- The runner that a cleaning drone of about 25 kg stands and lands on; two per aircraft, 100 a year.
- Datum: middle of the runner's length.
- Leg tees: bore 25.3 mm, 56 mm long, centred at ±85 mm.
- Brace tees: same bore, 40 mm long, centred at ±205 mm.
- All tees are glued on and located from above by 3 mm pins, at -205, -63, 107 and 205 mm. The pins reach 2 mm below the top of a 25 mm round.
- Rubber end caps push 28 mm over a 25 mm outside diameter.
- The runner must support the aircraft at least 300 mm fore and aft of the middle.
- Worst load: nose-first landing at 3 g on both runners, 375 N upward at one end of each.
- Wet ground, grit.

Tees and caps are made for a 25 mm round, so drawn 6061-T6 tube fits as it comes. I saw it to 680 mm, which puts the ends 340 mm from the middle and leaves room for the caps beyond the brace tees. It is anodised against wet grit.

The 1.5 mm wall follows from the nose-first landing. The worst section is the pin hole at 107 mm, just inside a leg tee: 375 N × 233 mm = 87 N·m. With the hole taken out, the section modulus is about 540 mm³, which gives 160 MPa against a yield near 275 MPa.

The four 3.1 mm holes go through the upper wall only, because the pins just place and clock the tees while the glue sets. A jig drills all four in line, so legs and braces end up at the right angles.

The model, in build123d:

```python
"""Skid. It lies along z from one end at z = 0, so the middle of its length is at z = 340. Its top faces -y."""

from build123d import *

GEAR_D, GEAR_WALL = 25, 1.5
SKID_L = 680
LEG_Y = 85
BRACE_Y = 205
LEG_TEE_PIN_Y, TEE_PIN_HOLE = 22, 3.1
Y = Vector(0, 1, 0)
ON_BASE = (Align.CENTER, Align.CENTER, Align.MIN)


def pegs(starts, along, d, length, mode=Mode.ADD):
    with Locations(*[Plane(start, z_dir=along) for start in starts]):
        Cylinder(d / 2, length, align=ON_BASE, mode=mode)


def holes(starts, along, d, depth):
    pegs(starts, along, d, depth, Mode.SUBTRACT)


def make_ring(bore, d, length):
    with BuildPart() as ring:
        Cylinder(d / 2, length, align=ON_BASE)
        Hole(bore / 2)
    return ring.part


TEE_PINS_Y = (-BRACE_Y, BRACE_Y, LEG_TEE_PIN_Y - LEG_Y, LEG_TEE_PIN_Y + LEG_Y)

with BuildPart() as skid:
    add(make_ring(GEAR_D - 2 * GEAR_WALL, GEAR_D, SKID_L))
    holes([(0, 0, SKID_L / 2 + y) for y in TEE_PINS_Y], -Y, TEE_PIN_HOLE, GEAR_D)

result = skid.part
```
